Design the skin of a right palm, without the digits: those have sleeves of their own, bonded on later. It must look and feel like skin, and the fingers curl 80° toward the palm.

Lengths run from the wrist axis toward the fingertips. Underneath is a rigid shell, 76 mm wide and 26 mm thick at 58 mm. A mound for the thumb makes it about 87 mm wide at 43 mm. The forearm's skin meets yours at 16 mm; from there to 19 mm a groove 1.5 mm deep in the shell is yours. The wrist there is about 60 mm wide over the skin.

Knuckle pins, with their offset from the hand's middle:
- index 96 mm, 27.9 toward the thumb
- middle 97 mm, 9.3 toward the thumb
- ring 96 mm, 9.3 away
- little 95 mm, 27.6 away
- thumb 57 mm, 49 out, 11 toward the palm, spread 30°

Sleeves are 18 mm across at the knuckles, the little finger's 17.2 and the thumb's 19.6. They reach 9 mm past the pins toward the wrist, and from there outward they lean toward the palm: index 6°, middle 8°, ring 11°, little 14°, thumb 10°. Bones are 14 mm. 50 a year.

To go on, the skin's wrist, 53 mm wide inside its bead, has to pass over a shell 87 mm wide at the thumb, and afterwards it must lie without folds. Soft silicone does both. It is cast 2 mm thick between two mould halves and a mandrel, and its inside is 0.2 mm tighter than the shell all round, so it stays stretched.

At the wrist a bead 3 mm wide and 1.5 mm high drops into the groove and holds the edge level with the forearm's skin.

Each finger has a round seat 0.8 mm larger than its sleeve, which leaves 0.4 mm for adhesive. The pins are at most 18.6 mm apart, so the seats run into one another: over 3 to 4 mm, halfway through the hand's thickness, there is no skin between the fingers, and the adhesive joins sleeve to sleeve there. Toward the back and the palm, the skin's 2 mm end wall reaches in between them in points. On the back of the hand, an even 2 mm wall would leave too thin a rim: 0.3 mm at the ring finger's seat and under 1 mm at the others, and such a rim can tear when the skin is pulled on. So the back of the hand is raised by 1 mm over its last 9 mm and fades out over the next 24 mm toward the wrist, on the outside only, which leaves about 1.3 mm at the ring finger and more at the others. The back then stands 2 to 3 mm above the sleeves, and a fillet of adhesive eases that step. Toward the palm, a 15 mm cylinder along each closed finger cuts a crease that gives the 14 mm bone room; at the middle finger it misses the skin, and the bone clears the edge anyway. The 18 mm sleeve still presses up to 1.5 mm into the palm's edge, where both are soft and give way. The thumb gets a mound of its own, with a 15 mm way out for its bone; its sleeve butts on the mound's flat end, with 0.3 mm between them for adhesive. As drawn, the room for that sleeve goes about 2.4 mm into the side of the palm, through the 2 mm wall, and leaves a slit 3 to 4 mm long from which the skin can tear. Before the mould is made, this room must be kept to 1 mm deep, and the sleeve's root pared by 1.4 mm there, which leaves half of its 2.9 mm wall. The hollow of the palm and the heel of the hand are modelled on the outside, and the inside follows them, as the shell does.

The part in build123d (millimetres):

```python
"""Hand skin right. The origin is the elbow's axis: the wrist axis lies at z = -242, the fingers point to -z, the palm faces -x and the thumb is on the +y side."""

import math
from collections import namedtuple
from functools import cache
from build123d import *

LEFT = 1
FOREARM = 242
SKIN_WALL = 2
FOREARM_SKIN = [(-333, -1, 11, -38.8, 38.4, 5, 5), (-320, -1, 12.5, -39.5, 39, 3.6, 3.6), (-300, -1, 15, -40, 40, 2.7, 2.7), (-276, -1, 17.5, -36, 36, 2.5, 2.5), (-256, 0, 18.5, -29.5, 29.5, 2.4, 2.4), (-236, 0, 19, -26, 26, 2.4, 2.4),
                (-205, 0, 22, -27, 27, 2.3, 2.3), (-170, 0, 27, -30, 30, 2.2, 2.2), (-135, 0, 31, -33, 33, 2.1, 2.1), (-112, 0, 31.5, -32, 32, 2, 2), (-90, 0, 30, -30, 30, 2, 2)]
WRIST_CREASE = -258
BEAD_HIGH = 1.5
BEAD_WIDE = 3
THUMB_MOUND = [(-4, 0, 10.7, -10.7, 10.7, 2, 2), (7, 1, 12.5, -12, 14, 2, 2), (18, 3, 14, -12, 18, 2, 2), (27, 5, 12, -7, 18, 2, 2), (33, 7, 6, 2, 14, 2, 2)]
DIGITS = {"index": ((-1, -27.9, -96), 2, 6, "finger"), "middle": ((-1, -9.3, -97), 0, 8, "finger"), "ring": ((-1, 9.3, -96), -2, 11, "finger"), "little": ((-2, 27.6, -95), -5, 14, "little"), "thumb": ((-11, -49, -57), 30, 10, "thumb")}
DIGIT_R = {"finger": (9, 8.2, 7.5, 6.4), "little": (8.6, 8, 7.3, 6.4), "thumb": (9.8, 8.6, 7.4)}  # skin at each joint and at the tip
CURL = 8
SLEEVE_ROOT = 9
FingerJoint = namedtuple("FingerJoint", "bone tongue slot eye pin coil coils wound")
FINGER_JOINTS = [FingerJoint(14, 9.2, 3.6, 4.4, 4, 5.8, 6, 70), FingerJoint(12, 7.8, 3.6, 3.7, 3, 4.8, 6, 45), FingerJoint(10, 6, 3.6, 3.2, 3, 4.8, 6, 45)]
FULL_CURL = 80


def rod(start, end, diameter):
    way = Vector(end) - Vector(start)
    return Solid.make_cylinder(diameter / 2, way.length, Plane(origin=start, z_dir=way))


def block(xs, ys, zs):
    return Solid.make_box(*(abs(b - a) for a, b in (xs, ys, zs)), Plane(origin=[min(span) for span in (xs, ys, zs)]))


def cut(*tools):
    add(list(tools), mode=Mode.SUBTRACT)


def value_at(table, u):
    """The value at u in a table of (u, value), straight between its entries and level beyond its ends."""
    u = min(max(u, table[0][0]), table[-1][0])
    (a, p), (b, q) = next(pair for pair in zip(table, table[1:]) if u <= pair[1][0])
    return p + (q - p) * (u - a) / (b - a)


def bell(*terms):
    """A smooth hill of height 1; each term is (distance, width)."""
    return math.exp(-sum((distance / width) ** 2 for distance, width in terms))


def evened(rows, count):
    """Rows at even steps, on curves that pass through the given ones and never overshoot them."""
    steps = [math.hypot(b[0] - a[0], max(abs(v - u) for u, v in zip(a[1:5], b[1:5]))) for a, b in zip(rows, rows[1:])]
    rates = [[(v - u) / h for u, v in zip(a, b)] for a, b, h in zip(rows, rows[1:], steps)]
    slopes = [rates[0], *([2 * p * q / (p + q) if p * q > 0 else 0 for p, q in zip(a, b)] for a, b in zip(rates, rates[1:])), rates[-1]]
    out = []
    for i in range(count):
        s, k = i * sum(steps) / (count - 1), 0
        while k < len(steps) - 1 and s > steps[k]:
            s, k = s - steps[k], k + 1
        t, h = s / steps[k], steps[k]
        out.append([(1 + 2 * t) * (1 - t) ** 2 * a + t * (1 - t) ** 2 * h * p + t * t * (3 - 2 * t) * b + t * t * (t - 1) * h * q for a, b, p, q in zip(rows[k], rows[k + 1], slopes[k], slopes[k + 1])])
    return out


def rings_of(rows, count, points, form=None, crowd=0.0):
    """Rings of points through rows (z, middle x, half width, front y, back y, fullness in front, fullness behind, y of the widest line).
    Fullness 2 is an ellipse, 3 is full. form moves each point; crowd gathers the points toward the front."""
    rings = []
    for z, x, half, front, back, n_front, n_back, mid in evened([(*r, (r[3] + r[4]) / 2)[:8] for r in rows], count):
        ring = []
        for k in range(points):
            turn = math.tau * k / points - math.pi
            turn -= crowd * math.sin(turn)
            across, ahead = math.sin(turn), math.cos(turn)
            depth, n = (front - mid, n_front) if ahead > 0 else (mid - back, n_back)
            reach = (abs(across) ** n + abs(ahead) ** n) ** (-1 / n)
            point = (x + half * across * reach, mid + depth * ahead * reach, z)
            ring.append(Vector(form(*point) if form else point))
        rings.append(ring)
    return rings


def sculpted(rings, wall=0.0):
    """The smooth solid through rings, or the room inside it behind a wall."""
    wires, last = [], len(rings) - 1
    for i, ring in enumerate(rings):
        below, above = rings[max(i - 1, 0)], rings[min(i + 1, last)]
        points = [p - (ring[(k + 1) % len(ring)] - ring[k - 1]).cross(above[k] - below[k]).normalized() * wall for k, p in enumerate(ring)]
        if i in (0, last):
            points = [Vector(p.X, p.Y, ring[0].Z + (-wall if i else wall)) for p in points]
        wires.append(Wire([Edge.make_spline(points, periodic=True, parameters=list(range(len(points) + 1)))]))
    return Solid.make_loft(wires)


@cache
def forearm_body(wall=0.0):
    return sculpted(rings_of(FOREARM_SKIN, 30, 36, palm_form if wall else outside_form), wall)


def palm_form(x, y, z):
    """The hollow of the palm and the heel of the hand."""
    palm = (3 * bell((y - 2, 16), (z + 302, 16)) - 3 * bell((y - 22, 12), (z + 282, 16))) * value_at([(-272, 1), (WRIST_CREASE, 0)], z)
    return x + palm * (x < 0) * min(-x / 8, 1), y, z


def outside_form(x, y, z):
    """The skin's outside: the back of the hand is raised by 1 mm over the fingers' seats, and the inside still fits the shell."""
    x, y, z = palm_form(x, y, z)
    return x + value_at([(-324, 1), (-300, 0)], z) * (x > 0) * min(x / 8, 1), y, z


def slab(body, low, high):
    return body & block((-150, 150), (-150, 150), (low, high))


def knuckle(digit, side=LEFT):
    """The digit's first joint on the hand: the digit runs along -z and curls about y toward -x."""
    (x, y, z), spread, bend, _ = DIGITS[digit]
    return Pos(x, side * y, z) * Rot(-side * spread, 0, 0) * Rot(0, bend, 0)


@cache
def hand_body(wall=0.0):
    thumb = Pos(0, 0, -FOREARM) * knuckle("thumb") * Pos(0, 0, SLEEVE_ROOT + 4.3)
    return forearm_body(wall) + thumb * sculpted(rings_of(THUMB_MOUND, 12, 24), wall)


def hand_skin_openings():
    """The seat of each finger's sleeve, room beside the palm for the thumb's, a crease for each closed finger, and the thumb's way out of its mound."""
    places, room = {digit: Pos(0, 0, -FOREARM) * knuckle(digit) for digit in DIGITS}, FINGER_JOINTS[0].bone + 1
    seats = [places[digit] * rod((0, 0, -9), (0, 0, SLEEVE_ROOT + 0.2), 2 * DIGIT_R[kind][0] + 0.8) for digit, (*_, kind) in DIGITS.items()]
    creases = [place * Rot(0, FULL_CURL - CURL, 0) * rod((0, 0, 0), (0, 0, -room), room) for digit, place in places.items() if digit != "thumb"]
    return [*seats, *creases, places["thumb"] * rod((0, 0, 0), (0, 0, SLEEVE_ROOT + 5), room)]


def hand_room():
    return slab(hand_body(SKIN_WALL), -400, WRIST_CREASE - BEAD_WIDE) + slab(forearm_body(SKIN_WALL + BEAD_HIGH), WRIST_CREASE - BEAD_WIDE - 1, WRIST_CREASE + 1)


@cache
def make_hand_skin_left():
    with BuildPart() as skin:
        add(slab(hand_body(), -400, WRIST_CREASE))
        cut(hand_room())
        cut(*hand_skin_openings())
    return skin.part


part = make_hand_skin_left()

with BuildPart() as other:
    add(part.mirror(Plane.XZ))

result = other.part
```
